A stop that keeps totes on a roller deck rises and falls by 45 mm on two upright 20 mm aluminium posts, and each post needs a guide. The guide is held in two 3 mm steel plates with 32.4 mm holes in line. From the underside of the lower plate, the upper plate's top is at 36 mm. The lower plate offers a ring 56 mm across for fixing, with three M3 threads on a 43 mm circle. When a tote arrives unslowed, the post is pushed sideways with 750 N, up to 126 mm above the same datum. It runs dry and indoors, without greasing; 480 a year.

Dry running against an aluminium post suggests acetal. It is turned from rod, barrel and bore in one chucking, so that they share an axis.

The barrel is 32 mm across and 36 mm long. It goes up through both plates and ends flush with the upper one, so the plates themselves hold it against tilting. At the upper plate the push becomes 750 N × 124.5 / 33 = 2,830 N. Spread over 32 × 3 mm, that is 29 MPa, which acetal bears for a moment.

Below the lower plate a flange of 54 mm, 7 mm thick, takes three M3 screws. They carry no side load and only keep the sleeve from dropping. The flange also lengthens the bore to 43 mm, which steadies the post. The bore is 20.2 mm, for 0.2 mm of play.

CAD program (CadQuery, mm):

```python
"""Stop sleeve."""

import cadquery as cq

TUBE = 30
FLOOR_Z = 757
FLOOR_T = 3
FLOOR_TOP = FLOOR_Z + FLOOR_T
STOP_POST_D = 20
STOP_HOLE = 32.4
PILOT_PLAY = 0.4
SLEEVE_D, SLEEVE_FLANGE, SLEEVE_PCD, SLEEVE_PLAY = STOP_HOLE - PILOT_PLAY, (54, 7), 43, 0.2
STAY_T = 3
STAY_Z = FLOOR_Z - TUBE - STAY_T
SLEEVE_L = FLOOR_TOP - STAY_Z
CLEAR = {3: 3.4, 4: 4.5, 5: 5.5, 6: 6.6, 8: 9, 10: 11, 12: 13.5}


def half_section(points):
    """The section to revolve about z, from (diameter, z) points."""
    return cq.Workplane("XZ").polyline([(d / 2, z) for d, z in points]).close()


SLEEVE_BORE = STOP_POST_D + SLEEVE_PLAY
SLEEVE_OUTSIDE = [(SLEEVE_FLANGE[0], -SLEEVE_FLANGE[1]), (SLEEVE_FLANGE[0], 0), (SLEEVE_D, 0), (SLEEVE_D, SLEEVE_L - 0.5), (SLEEVE_D - 1, SLEEVE_L)]
SLEEVE_INSIDE = [(SLEEVE_BORE + 1, SLEEVE_L), (SLEEVE_BORE, SLEEVE_L - 0.5), (SLEEVE_BORE, -SLEEVE_FLANGE[1])]

screw_holes = (
    cq.Workplane("XY", origin=(0, 0, -SLEEVE_FLANGE[1]))
    .polarArray(SLEEVE_PCD / 2, 0, 360, 3)
    .circle(CLEAR[3] / 2)
    .extrude(SLEEVE_FLANGE[1])
)

sleeve = (
    half_section([*SLEEVE_OUTSIDE, *SLEEVE_INSIDE])
    .revolve(360, (0, 0, 0), (0, 1, 0))
    .cut(screw_holes)
)

result = sleeve
```
